This seals the screw cap of a 300 L spray tank, and it must seal when a wet, gloved hand turns the cap.

All diameters share the cap's axis. The neck ends in a flat rim from 114.5 to 124 mm. Inside that, flush with it, lies the loose steel rim of a strainer basket, from 107 to 114 mm, which the gasket should hold down. The cap has a flat-bottomed recess of 131 mm above its thread, and the gasket must stay in there when the cap comes off. Cap and neck are turned HDPE with a coarse thread of 6 mm pitch, so expect uneven faces. The tank is at air pressure, but liquid sloshes against the cap. Crop chemicals reach the seal daily. We need 24 a year.

A hand can't load a solid rubber ring of this size evenly, so I choose closed-cell EPDM sponge. It yields easily and doesn't soak up water, though oily chemicals can swell it in time.

The ring is 5 mm thick and is squeezed by 30%, to 3.5 mm. Those 1.5 mm take up uneven turned faces, and on a 6 mm pitch they cost only a quarter turn of the cap.

The outside is 131.4 mm, 0.4 mm over the recess, so the ring grips there without glue and can be replaced in the field. The inside is 112 mm. That covers the whole rim of the neck and the outer millimetre of the strainer's rim, which is enough to keep the basket from lifting. Both edges are plain circles, so the ring is simply cut from sheet.

The part in FreeCAD (millimetres):

```python
"""Cap gasket."""

import FreeCAD as App
import Part
from FreeCAD import Vector

FILLER_THREAD = (130, 6)
FILLER_BORE = 110
GASKET_T = 5

LID_RELIEF = FILLER_THREAD[0] + 1

gasket = Part.makeCylinder(LID_RELIEF / 2 + 0.2, GASKET_T)
bore = Part.makeCylinder((FILLER_BORE + 2) / 2, GASKET_T)

result = gasket.cut(bore)
Part.show(result)
```
